Design the rigid piece that carries the three pins of a moulded-on 10 A, 250 V plug and shields them. Datum: centre of the mouth, x inward, z toward earth.

- An outlet's nose, up to 23 x 15.8 mm with 4.5 mm bevels on its two earth-side corners, enters one way up only. Recess: 24.0 to 24.5 by 16.0 to 16.5 mm, 16 to 17 mm deep.
- Pins, at (y, z) = (±7, -2) and (0, 2): blades 2 mm in y by 4 mm in z; collars 4.6 mm across from x = 17.5 to 18.5; tails 2.6 mm across to x = 24, bare wire to 24.5. Each pin may see 50 N along x.
- Wires are crimped in the tails later, from above and below, at x = 20.5 to 24. Stray strands must not bridge poles.
- A soft grip, 23.5 x 15 mm, is moulded on behind and must stay on at 60 N. The cord's jacket starts at x = 33.5.
- Outside: 32 x 24 mm at most. V-0.

Quantity: 500,000 a year.

The recess tolerance of ±0.25 mm and the load on the pins call for a stiff, stable plastic: PBT-GF30 V-0, injection moulded round the pins.

The recess is 24.25 x 16.3 mm halfway down, with 0.5° of draft, and 16.5 mm deep. Its 4.3 mm bevels stop a nose that is upside down. Outside it measures 28.7 x 20.8 mm, which leaves walls of about 2 mm. The floor is 3 mm thick, with 1 mm before and behind each collar; 50 N on 8.6 mm² is 5.8 MPa.

Two fins, 1.4 mm thick at y = ±3.5, run to x = 25.5, past the bare wire. Above and below, the tails stay open to the crimp tools.

Two cheeks at y = ±9.9 reach to x = 33.5. The grip's plastic flows through a 6 x 6 mm window in each, and 60 N puts 60 / (2 x 6 x 1.2) = 4.2 MPa on it, as draft thins the cheeks to 1.2 mm at the windows' rear edges. Two slides form the windows. Low sills between the cheeks lengthen the creepage path along the seam.

The model, in CadQuery:

```python
"""Pin holder."""

import cadquery as cq

DRAFT = 1
SLIDE_DRAFT = 0.5
EDGE = 0.5
POLE_PITCH, EARTH_OFFSET = 14, 4
POLE_Z = EARTH_OFFSET / 2
PLUG_POLES = {"line": (POLE_PITCH / 2, -POLE_Z), "neutral": (-POLE_PITCH / 2, -POLE_Z), "earth": (0, POLE_Z)}
RECESS_W, RECESS_H, RECESS_R, RECESS_BEVEL, RECESS_DEPTH = 24.25, 16.3, 2.8, 4.3, 16.5
SHROUD_W, SHROUD_H, SHROUD_R, SHROUD_BEVEL, SHROUD_L, BEVEL_R = 28.7, 20.8, 4.5, 5.5, 19.5, 1
FIN_T, FIN_H, FIN_L, SILL_L = 1.4, 11, 6, 0.8  # the sills keep 5 of creepage from the barrels out along the seam
CHEEK_Y, CHEEK_L, KEY_X, KEY_SIDE = 9.9, 14, 26.5, 6  # the plug body keys through a window in each cheek
PIN_T, PIN_W, PIN_HEIGHT, EARTH_HEIGHT, TIP_L, TIP_D = 2, 4, 12.25, 15.25, 2, 0.9
COLLAR_D = 4.6
COLLAR_L = 1
BARREL_D = 2.6
BARREL_L = 5.5
COLLAR_X = (RECESS_DEPTH + SHROUD_L - COLLAR_L) / 2  # buried in the floor, the collar takes the pin's push and pull


def rod(d, start, end):
    return cq.Workplane("YZ", origin=(start, 0, 0)).circle(d / 2).extrude(end - start)


def outline(width, height, radius, bevel):
    """A section across an end: the corners on the earth side are bevelled."""
    w, h = width / 2, height / 2
    right = [(w, -h), (w, h - bevel), (w - bevel, h)]
    left = [(-y, z) for y, z in reversed(right)]
    return (
        cq.Sketch()
        .polygon([*right, *left, right[0]])
        .vertices("not <Y")
        .fillet(BEVEL_R)
        .reset()
        .vertices("<Y")
        .fillet(radius)
        .reset()
    )


def solid_pin(height):
    """Blade, collar and barrel; the collar begins at x = 0."""
    tip = RECESS_DEPTH - height - COLLAR_X
    return (
        cq.Workplane("XY")
        .polyline([(tip, 0), (0, 0), (0, COLLAR_D / 2), (tip + TIP_L, COLLAR_D / 2), (tip, TIP_D / 2)])
        .close()
        .revolve(360, (0, 0, 0), (1, 0, 0))
        .intersect(cq.Workplane("XY").box(-2 * tip, PIN_T, PIN_W))
        .union(rod(COLLAR_D, 0, COLLAR_L))
        .union(rod(BARREL_D, COLLAR_L, COLLAR_L + BARREL_L))
    )


def recess():
    """The room in the shroud, with a lead-in round its mouth."""
    middle = cq.Workplane("YZ", origin=(RECESS_DEPTH / 2, 0, 0)).placeSketch(
        outline(RECESS_W, RECESS_H, RECESS_R, RECESS_BEVEL)
    )
    inner = middle.extrude(RECESS_DEPTH / 2, taper=SLIDE_DRAFT)
    outer = middle.extrude(EDGE - RECESS_DEPTH / 2, taper=-SLIDE_DRAFT)
    return inner.union(outer).faces("<X").wires().toPending().extrude(-EDGE, taper=-45)


def key_window(side):
    """The window in one cheek, from the cheek's inner face outward."""
    plane = cq.Plane(origin=(KEY_X, side * (CHEEK_Y - FIN_T / 2), 0), xDir=(1, 0, 0), normal=(0, side, 0))
    window = cq.Sketch().rect(KEY_SIDE, KEY_SIDE).vertices().fillet(EDGE).reset()
    return cq.Workplane(plane).placeSketch(window).extrude(FIN_T, taper=-DRAFT)


def shroud():
    return (
        cq.Workplane("YZ", origin=(SHROUD_L, 0, 0))
        .placeSketch(outline(SHROUD_W, SHROUD_H, SHROUD_R, SHROUD_BEVEL))
        .extrude(-SHROUD_L, taper=SLIDE_DRAFT)
        .faces("<X or >X")
        .edges()
        .fillet(EDGE)
    )


def make_pin_holder():
    """The shroud, moulded round the pins. Behind it, fins keep the crimps apart, cheeks anchor the plug body, and sills run from cheek to cheek."""
    part = shroud()
    back = cq.Workplane("YZ", origin=(SHROUD_L, 0, 0))
    for pitch, length in ((POLE_PITCH / 2, FIN_L), (2 * CHEEK_Y, CHEEK_L)):
        for y in (-pitch / 2, pitch / 2):
            fin = cq.Sketch().rect(FIN_T, FIN_H).vertices().fillet(EDGE).reset()
            part = part.union(back.placeSketch(fin).extrude(length, taper=SLIDE_DRAFT).translate((0, y, 0)))
    for z in (-(FIN_H - FIN_T) / 2, (FIN_H - FIN_T) / 2):
        sill = (
            cq.Workplane("YZ", origin=(SHROUD_L, 0, z))
            .rect(2 * CHEEK_Y, FIN_T)
            .extrude(SILL_L, taper=SLIDE_DRAFT)
        )
        part = part.union(sill)
    part = part.cut(recess()).cut(key_window(1)).cut(key_window(-1))
    for pole, (y, z) in PLUG_POLES.items():
        pin = solid_pin(EARTH_HEIGHT if pole == "earth" else PIN_HEIGHT)
        part = part.cut(pin.translate((COLLAR_X, y, z)))
    return part


result = make_pin_holder()
```
